- Holds a stepper motor upright on a sliding foot, beside a belt drive.
- Datum: middle of the lower edge, where the plate stands on the foot.
- Motor axis 32.5 mm above the datum. NEMA 23 face: 38.1 mm pilot, four 5 mm holes on a 47.14 mm square, 57 mm frame, 0.7 kg. M4 screws come through from the motor's side.
- Foot: two M4 screws from below, 12 mm either side of the datum, in the middle of the plate's thickness.
- A belt guard is held by an M4 screw on the pulley's side, 16 mm to the rear and 28.5 mm above the motor axis.
- Belt load: allow 130 N on the shaft, pulling forward and 21 degrees upward, 15 mm outside the plate's face.
- Indoor use; 300 a year.

All the fixings meet in one plane, so a flat plate milled from 6061 bar is enough: 66 mm wide, 67 mm high and 8 mm thick.

The thickness comes from the threads. M4 gets two diameters through the plate, and the two screws in the lower edge keep 2 mm of metal on either side. Strength isn't critical. The upward part of the belt load, 47 N, acts 19 mm from the plate's middle; even across the 27.8 x 8 mm left beside the motor's pilot bore that gives 47 x 19 / 297 = 3 MPa. The forward part, 121 N, twists the plate's root with 121 x 19 / 1,408 = 1.6 MPa.

A 38.2 mm bore centres the motor on its pilot, so its screws only clamp. The four holes are tapped in the plate, which saves nuts on the pulley's side. The plate rises 6 mm above the guard's screw to give that thread a full wall. The upper corners are rounded to 8 mm.

CAD program (CadQuery, mm):

```python
"""Motor plate, drawn lying on its pulley side: from the middle of the lower edge x runs to the rear, y up and z toward the motor."""

from math import radians, sin
import cadquery as cq

PITCH = {2: 0.4, 3: 0.5, 4: 0.7, 5: 0.8, 6: 1.0}
LEAD_IN = 0.5
BOX_TOP = 133
DECK_T = 10
DECK_TOP = BOX_TOP + DECK_T
BASE_T = 10
BASE_TOP = DECK_TOP + BASE_T
AXIS_H = 80
AXIS_Z = BASE_TOP + AXIS_H
BELT_CENTRES = 132.5
BELT_FALL = 21
MOTOR_DROP = BELT_CENTRES * sin(radians(BELT_FALL))
MOTOR_Z = AXIS_Z - MOTOR_DROP
MOTOR_PILOT = 38.1
MOTOR_SQUARE = 47.14
MOTOR_HOLES = [(x * MOTOR_SQUARE / 2, y * MOTOR_SQUARE / 2) for x in (-1, 1) for y in (-1, 1)]
MOTOR_PLATE_W, MOTOR_PLATE_H, MOTOR_PLATE_T, MOTOR_PLATE_R, MOTOR_PLATE_SCREWS = 66, 67, 8, 8, (-12, 12)
MOTOR_FOOT_T = 10
GUARD_EAR = (16, 28.5)


def tapped(body, d, places, depth, through=False):
    """Tapped holes at `places` on the current workplane of `body`."""
    if through:
        return body.pushPoints(places).hole(d)
    pitch = PITCH[d]
    return (
        body.pushPoints(places).hole(d, depth)
        .pushPoints(places).hole(d - pitch, depth + 2 * pitch)
    )


def seat(body, d):
    """A bored seat with its lead-in."""
    return body.pushPoints([(0, 0)]).cskHole(d, d + 2 * LEAD_IN, 90)


height = MOTOR_Z - DECK_TOP - MOTOR_FOOT_T
part = (
    cq.Workplane("XY")
    .box(MOTOR_PLATE_W, MOTOR_PLATE_H, MOTOR_PLATE_T, centered=(True, False, False))
    .edges("|Z and >Y")
    .fillet(MOTOR_PLATE_R)
)
part = part.copyWorkplane(cq.Workplane("XY", origin=(0, height, MOTOR_PLATE_T)))
part = seat(part, MOTOR_PILOT + 0.1)
part = tapped(part, 4, [*MOTOR_HOLES, GUARD_EAR], MOTOR_PLATE_T, through=True)
part = part.copyWorkplane(cq.Workplane("XZ"))
part = tapped(part, 4, [(x, MOTOR_PLATE_T / 2) for x in MOTOR_PLATE_SCREWS], 8)

result = part
```
